Inside a plug-in surge unit, one conductor takes the surge from the base's line socket and shares it between two contact leaves. 240,000 a year, one in each unit.

Sizes in mm from the unit's middle (right), the rail's face (ahead) and centre line (up).
- Socket: grips a plug 1 thick and 6 wide, at 6.5 up, with 44 N a face, 9.4 ahead; friction 0.25. The floor before it, 13 ahead, has a slot 6.6 x 1.7.
- The earth contact's tip stands 4.5 ahead and must touch clearly first.
- Leaves: 2.6 to 7.2 right. Their flat feet lie 16.4 ahead, from 1.6 up and down, and must be free to bend beyond 5.
- Carrier: a groove 1.3 wide, centred 15.9 ahead, with a step behind it within ±4.8.
- A signal pin, 4.8 to 7.7 right and 2 high, slides through at height 0.
- Surge: 12.5 kA, 39 kA²s.

The plug must be 6 x 1 mm to suit the socket, and that section is ample for the surge: 39,000 × 1.8·10⁻⁸ / ((6·10⁻⁶)² × 3.45·10⁶) = 6 K. So one thickness of 1 mm copper serves for the whole part, stamped, bent once and tinned.

The blade ends 5.7 mm ahead of the rail, 1.2 mm short of the earth contact, which therefore makes first and breaks last. Its corners are cut by 1.2 mm to find the socket.

Ahead of the floor the strip turns down into a flat post, which widens to the right to carry both leaves. The widened part ends at ±5 mm, and each leaf bends from that edge. The leaves are welded on, so the heat that melts the unit's solder joints cannot loosen them.

On unplugging, the socket holds back with 2 × 44 × 0.25 = 22 N. The post's rear face then rests on the carrier's step, and no weld takes that load. A notch 3 mm high, open at the right edge, lets the signal pin pass.

The model, in FreeCAD:

```python
"""Line blade."""

import math

import FreeCAD as App
import Part
from FreeCAD import Vector

FLOOR = -13
BLADE_X, BLADE_T, BLADE_R, BLADE_POINT = (-3, 3), 1, 0.8, 1.2
LINE_Z = 6.5
LINE_END = -5.7
SIDE = 7.35
ARM_X = (2.6, 7.2)
POST_Y, POST_Z = -15.9, 5
BLADE_PATH = [(FLOOR, LINE_Z), (POST_Y, LINE_Z), (POST_Y, -POST_Z)]
PIN_X = (4.8, 6.3)  # the pin's tip; at the post it reaches 7.7
PIN_W = 2


def strip(path, t, r, start, end):
    """Sheet of thickness t along a centre line, bent to the inside radius r."""
    (y0, z0), (y1, _), (_, z2) = path
    h = t / 2
    yc, zc = y1 + h + r, z0 - h - r  # centre of the bend
    s = math.sqrt(0.5)

    def bend(radius):
        return Part.Arc(
            Vector(start, yc, zc + radius),
            Vector(start, yc - radius * s, zc + radius * s),
            Vector(start, yc - radius, zc),
        ).toShape()

    def line(a, b):
        return Part.makeLine(Vector(start, *a), Vector(start, *b))

    profile = Part.Wire([
        line((y0, z0 + h), (yc, z0 + h)),
        bend(r + t),
        line((y1 - h, zc), (y1 - h, z2)),
        line((y1 - h, z2), (y1 + h, z2)),
        line((y1 + h, z2), (y1 + h, zc)),
        bend(r),
        line((yc, z0 - h), (y0, z0 - h)),
        line((y0, z0 - h), (y0, z0 + h)),
    ])
    return Part.Face(profile).extrude(Vector(end - start, 0, 0))


def blade_outline(root, end):
    """(x, y) of a pointed plug blade."""
    a, b = BLADE_X
    return [(a, root), (b, root), (b, end - BLADE_POINT), (b - BLADE_POINT, end), (a + BLADE_POINT, end), (a, end - BLADE_POINT)]


post = strip(BLADE_PATH, BLADE_T, BLADE_R, *BLADE_X)

points = [Vector(x, y, LINE_Z - BLADE_T / 2) for x, y in blade_outline(FLOOR, LINE_END)]
plug = Part.Face(Part.makePolygon(points + points[:1])).extrude(Vector(0, 0, BLADE_T))

arm = Part.makeBox(ARM_X[1] - BLADE_X[1], BLADE_T, 2 * POST_Z,
                   Vector(BLADE_X[1], POST_Y - BLADE_T / 2, -POST_Z))

blade = post.multiFuse([plug, arm]).removeSplitter()

# the signal pin passes
pin_x = PIN_X[0] - 0.4
blade = blade.cut(Part.makeBox(SIDE - pin_x, 2, PIN_W + 1,
                               Vector(pin_x, POST_Y - 1, -(PIN_W + 1) / 2)))

result = blade
Part.show(result)
```
